A freezer's low-stage compressor sends hot ethane to the top tube of the condenser. The compressor stands on rubber and sways by up to 1 mm; the condenser is fixed.

Datum: the compressor's outlet mouth; x right, y back, z up, in mm.
- Outlet: bore 8.2, 8 deep, facing right.
- Condenser mouth at (87, −520, 188): bore 8.2, facing right; the line enters it by 8.
- Two lagged suction pipes, 48 thick, stand at (47, −230) and (47, 60), from z = 40 to 208.
- A liquid line, 8 thick, rises at (122, −140) to z = 152 and turns left there.
- The cabinet's floor is at z = 240.
- Up to 25 bar and about 100 °C; both joints are brazed.

Quantity: 2,000 a year.

The straight way forward is blocked: at x = 62 the line would run into the front suction pipe, which fills x = 23 to 71. So it rises beside the compressor to z = 188, the height of the condenser's mouth, goes forward 130 mm, steps right to x = 152, and passes the lagging with 77 mm to spare. On the step to the right it runs 28 mm above the liquid line.

The detour helps with the swaying. The line is over 900 mm long and has legs in all three directions, so any movement of the compressor bends a long leg and doesn't pull on a joint. The stress from this is still to be measured.

It is 8 × 0.8 mm copper tube, which fits both 8.2 mm sockets. At 25 bar the wall sees 2.5 × 8 / 1.6 = 12.5 MPa. The five bends have a 16 mm radius and are made on a CNC bender.

The model, in FreeCAD:

```python
"""Precooler feed.

The axes point as in the brief, but the origin is the freezer's:
the compressor's outlet mouth lies at (-12, 550, 200).
"""

import FreeCAD as App
import Part
from FreeCAD import Vector

COIL_Y = 30
COIL_Z = 253
TUBE_PITCH = 30
TUBE_Z, MOUTH_X = [COIL_Z + TUBE_PITCH * (4.5 - k) for k in range(10)], 75
STUB_X = -20
SOCKET = 8
PRECOOLER_FEED = 8, 0.8, 16, [
    Vector(STUB_X, 550, 200),
    Vector(50, 550, 200),
    Vector(50, 550, TUBE_Z[0]),
    Vector(50, 420, TUBE_Z[0]),
    Vector(140, 420, TUBE_Z[0]),
    Vector(140, COIL_Y, TUBE_Z[0]),
    Vector(MOUTH_X - SOCKET, COIL_Y, TUBE_Z[0]),
]


def pipe(d, wall, radius, corners):
    # every bend is a right angle, so each arc starts one radius before its corner
    edges = []
    start = corners[0]
    for before, corner, after in zip(corners, corners[1:], corners[2:]):
        a = corner + (before - corner).normalize() * radius
        b = corner + (after - corner).normalize() * radius
        centre = a + b - corner
        middle = centre + (corner - centre).normalize() * radius
        edges.append(Part.makeLine(start, a))
        edges.append(Part.Arc(a, middle, b).toShape())
        start = b
    edges.append(Part.makeLine(start, corners[-1]))
    path = Part.Wire(edges)

    def sweep(r):
        circle = Part.makeCircle(r, corners[0], corners[1] - corners[0])
        return path.makePipeShell([Part.Wire([circle])], True, False)

    return sweep(d / 2).cut(sweep(d / 2 - wall))


result = pipe(*PRECOOLER_FEED)
Part.show(result)
```
